Please design the cover for two pivots of a robot's rear levelling rod. Each pivot is a 25 mm thick eye with a 30 H7 bore that holds a spherical plain bearing. The cover must keep the bearing's outer ring from moving out and keep dust away from it.

Depths count from the eye's outer face. The ring's end lies 10.5 mm down. The bearing's inner ring, 23 mm across there, stands 2 mm out of it. That ring, a 20 mm washer on it and a screw head turn with the rod, and the head ends 1 mm below the face. The face is 43 mm across on one eye and 44 mm on the other, with three M3 threads on a 36 mm circle. Only small side forces reach the ring. The surroundings are dusty and are wiped damp. 400 a year.

Because the rod's side forces are small, aluminium is enough: 6061-T6, turned from bar and anodised black.

The 10.5 mm spigot reaches down to the outer ring. It is 29.9 mm across, an easy fit in the 30 mm bore, and hollowed to 26. The remaining wall of about 2 mm bears on the outer ring only. The washer inside has 3 mm of room all round, and the inner ring 1.5 mm.

The hollow goes 1 mm into the head, so the turning screw stays 2 mm away from the cap. The head is 43 mm across, flush with the smaller eye, and 4 mm thick, which leaves a closed skin of 3 mm. Three 3.4 mm holes on 36 mm take the screws. The spigot's 0.5 mm chamfer lets it start square in the bore.

The model, in FreeCAD:

```python
"""Rear cap."""

import math
import FreeCAD as App
import Part
from FreeCAD import Vector


def polar(r, angle, about=(0, 0)):
    return (about[0] + r * math.cos(math.radians(angle)), about[1] + r * math.sin(math.radians(angle)))


def circle_of(pcd, count, first=0, about=(0, 0)):
    return [polar(pcd / 2, first + 360 * k / count, about) for k in range(count)]


CLEAR = {3: 3.4, 4: 4.5, 5: 5.5, 6: 6.6, 8: 9, 10: 11, 12: 13.5}
LEAD_IN = 0.5
BALL = (17, 30, 7)          # a 6903 ball bearing; the spherical bearing here has the same bore and outside
SPHERICAL_W = (14, 10)
EYE_R = 21.5
EYE_L = 25
EYE_LIP = 2.5
EYE_CAP_T = 4
EYE_PCD = 36
EYE_THROAT = 26
REAR_LIP = EYE_LIP + (SPHERICAL_W[0] - SPHERICAL_W[1]) / 2      # in the rear rod's eyes
PIVOT_CAP_SKIN = 3


def rims(part, *places):
    """The round edges about Z at these (diameter, z)."""
    return [e for e in part.Edges if isinstance(e.Curve, Part.Circle)
            and any(abs(2 * e.Curve.Radius - d) < 1e-3 and (e.Curve.Center - Vector(0, 0, z)).Length < 1e-3 for d, z in places)]


PIVOT_CAP_HOLES = circle_of(EYE_PCD, 3, 90)
REAR_REACH = EYE_L - REAR_LIP - SPHERICAL_W[1]
reach = REAR_REACH

spigot = Part.makeCylinder((BALL[1] - 0.1) / 2, reach, Vector(0, 0, -reach))
plate = Part.makeCylinder(EYE_R, EYE_CAP_T)
cap = spigot.fuse(plate).removeSplitter()
cap = cap.cut(Part.makeCylinder(EYE_THROAT / 2, reach + EYE_CAP_T - PIVOT_CAP_SKIN, Vector(0, 0, -reach)))
cap = cap.makeChamfer(LEAD_IN, rims(cap, (BALL[1] - 0.1, -reach), (2 * EYE_R, EYE_CAP_T)))
cap = cap.cut([Part.makeCylinder(CLEAR[3] / 2, EYE_CAP_T + 2, Vector(x, y, -1)) for x, y in PIVOT_CAP_HOLES])

result = cap
Part.show(result)
```
